Each side of a wall-spraying robot has one upright pipe that feeds five nozzles and also holds them up. Heights are from the floor: a 22 mm solder elbow feeds the pipe at z = 153, a clamp grips it from z = 934 to 969, and a solder plug, whose 19.9 mm spigot goes 10 mm into the bore, closes its top, no higher than 1,900 mm. The nozzles are clamped on by saddles for 22 mm pipe at z = 192, 768, 1,086, 1,404 and 1,722, all facing outward, and each has a 7.8 mm spigot with an O-ring that enters the wall. It carries chlorine-free disinfectant at 3 bar, a passing curtain can pull on its top with 40 N, and 40 are needed a year.

Both ends are soldered and the saddles fit 22 mm, so standard half-hard copper plumbing tube, 22 × 1 mm, does the job as bought. It is sawn to 1,597 mm, from z = 153 to 1,750, which leaves 28 mm above the top nozzle.

Five 8 mm holes are drilled through one wall only, in line. They pass the 7.8 mm spigots, which also fix each nozzle's height and direction.

Pressure hardly matters: 0.3 × 10 / 1 = 3 MPa. The curtain does. At the clamp's top edge, 40 N gives 31 N·m and 95 MPa. The hole at 1,086 mm is worse, because it removes metal where the bending stress is highest: 26.6 N·m there gives about 117 MPa. The tube's tensile strength is 250 MPa, but it stays bent from its proof stress on, about 150 MPa for half-hard copper. So it springs back, with a margin of 150 / 117 = 1.3.

Copper would not suit chlorine, but the agent has none. That alone does not clear it: peracetic acid and hydrogen peroxide are free of chlorine and react with copper too. This agent and any new one should be soak-tested first.

The model, in CadQuery:

```python
"""Boom."""

import cadquery as cq

BOOM_Z = (153, 1750)
BOOM_D = 22
BOOM_WALL = 1
STATIONS = [(192, 1), (768, -1), (1086, 1), (1404, -1), (1722, -1)]  # height of each nozzle over the floor; the second number is which way up the nozzle sits, and is not used here
SADDLE_HOLE = 8


boom = (
    cq.Workplane("XY", origin=(0, 0, BOOM_Z[0]))
    .circle(BOOM_D / 2)
    .circle(BOOM_D / 2 - BOOM_WALL)
    .extrude(BOOM_Z[1] - BOOM_Z[0])
)
saddle_holes = (
    cq.Workplane("YZ")
    .pushPoints([(0, z) for z, _ in STATIONS])
    .circle(SADDLE_HOLE / 2)
    .extrude(BOOM_D)
)

result = boom.cut(saddle_holes)
```
